Insulation is needed behind the front wall of an oven's cabinet, round the mouth of the hot chamber. Two pieces, left and right, fill this space.

Datum: the chamber's axis; sizes in mm.
- Space: 460 wide between side walls, 346 high between floor and roof insulation. It runs from the reinforcing strips on the front wall to a chamber stiffener 25.9 behind them.
- The chamber slides in from behind, flange first. The flange is 316 × 291 with corner radius 33.
- Four chamber lugs, 30 high, reach 186.5 from the axis at heights of ±90.
- A weld nut, 17 across flats, stands 198 to one side at mid-height.
- On one side, corner plates come within 178 of the axis sideways and 169 in height.
- Chamber metal nearby: up to 265 °C.
- 4,000 a year.

Ceramic fibre board stands the heat and keeps its shape upright. It is routed from flat 20 mm sheet, which leaves about 6 mm to the stiffener behind.

The space is split down the middle, so each piece goes in from behind and moves sideways into place. Each is 229.5 wide and 345 high, with 0.5 mm of play at its edges. The opening of 319 × 294 lets the flange pass with 1.5 mm all round.

Slots 34 high, open to the middle, clear the lugs by 2 mm, and a slot of 22 clears the nut. Shallow notches in the outer corners clear the corner plates.

The nut stands on one side and the plates on the other, but both pieces get all the cut-outs. The outline is symmetrical about mid-height, so one shape serves left and right. All inner corners have at least a 3.5 mm radius for the cutter.

CAD program (OpenSCAD, mm):

```openscad
// Collar blanket. Two halves lie behind the front wall, round the opening for the chamber's rim.

$fn = 96;

HEIGHT = 430;
MID_X = 231;
SKIN = 1;
SHEET = 1;
PARTITION_X = 2 * MID_X;  // width over the outer faces of the side walls
CORNER = 45;
ROOM_W = 300;
ROOM_H = 275;
ROOM_R = 25;
WALL = 2.5;
OUT_X = ROOM_W / 2 + WALL;
RIM_W = 8;
RIM_PLAY = 1.5;
LUG_W = 30;
LUG_REACH = 34;
LUG_STUDS = [356, 180];
BLANKET_T = 20;
LAYERS = 2;
BLANKET_PLAY = 0.5;  // at each edge
BLANKET_R = 3.5;     // corners
BLANKET_ROOM = 2;    // round what stands in
BLANKET_SLIT = 22;   // slot for the weld nut
BLANKET_W = PARTITION_X - 2 * (SHEET + BLANKET_PLAY);
LINING_T = LAYERS * BLANKET_T;
LINING_H = HEIGHT - 2 * (SKIN + SHEET + LINING_T);
UPRIGHT_H = LINING_H - 2 * BLANKET_PLAY;
HINGE_FROM = -21;
HINGE_TO = 31;
HINGE_W = HINGE_TO - HINGE_FROM;
LATCH_X = MID_X + 198;

// Outline that lies so far outside the chamber's inner face.
module round_room(grow) {
    offset(r = ROOM_R + grow)
        square([ROOM_W - 2 * ROOM_R, ROOM_H - 2 * ROOM_R], center = true);
}

module round_inner(r) {
    offset(r = -r) offset(delta = r) children();
}

module round_outer(r) {
    offset(r = r) offset(delta = -r) children();
}

module blanket(t = BLANKET_T) {
    linear_extrude(height = t)
        round_outer(BLANKET_R) round_inner(BLANKET_R) children();
}

module shape() {
    difference() {
        translate([0, -UPRIGHT_H / 2]) square([BLANKET_W / 2, UPRIGHT_H]);
        round_room(RIM_W + RIM_PLAY);
        for (side = [-1, 1])
            translate([0, side * LUG_STUDS[1] / 2])
                square([2 * (OUT_X + LUG_REACH + BLANKET_ROOM), LUG_W + 2 * BLANKET_ROOM], center = true);  // round the lugs
        square([2 * (LATCH_X - MID_X + BLANKET_SLIT / 2), BLANKET_SLIT], center = true);  // round the keeper's nut
        for (side = [-1, 1])
            translate([BLANKET_W / 2, side * (HEIGHT - 2 * SKIN) / 2])
                square([2 * (HINGE_W + BLANKET_ROOM), 2 * (CORNER + 2 * BLANKET_ROOM)], center = true);  // round the hinge plates
    }
}

blanket() shape();
```
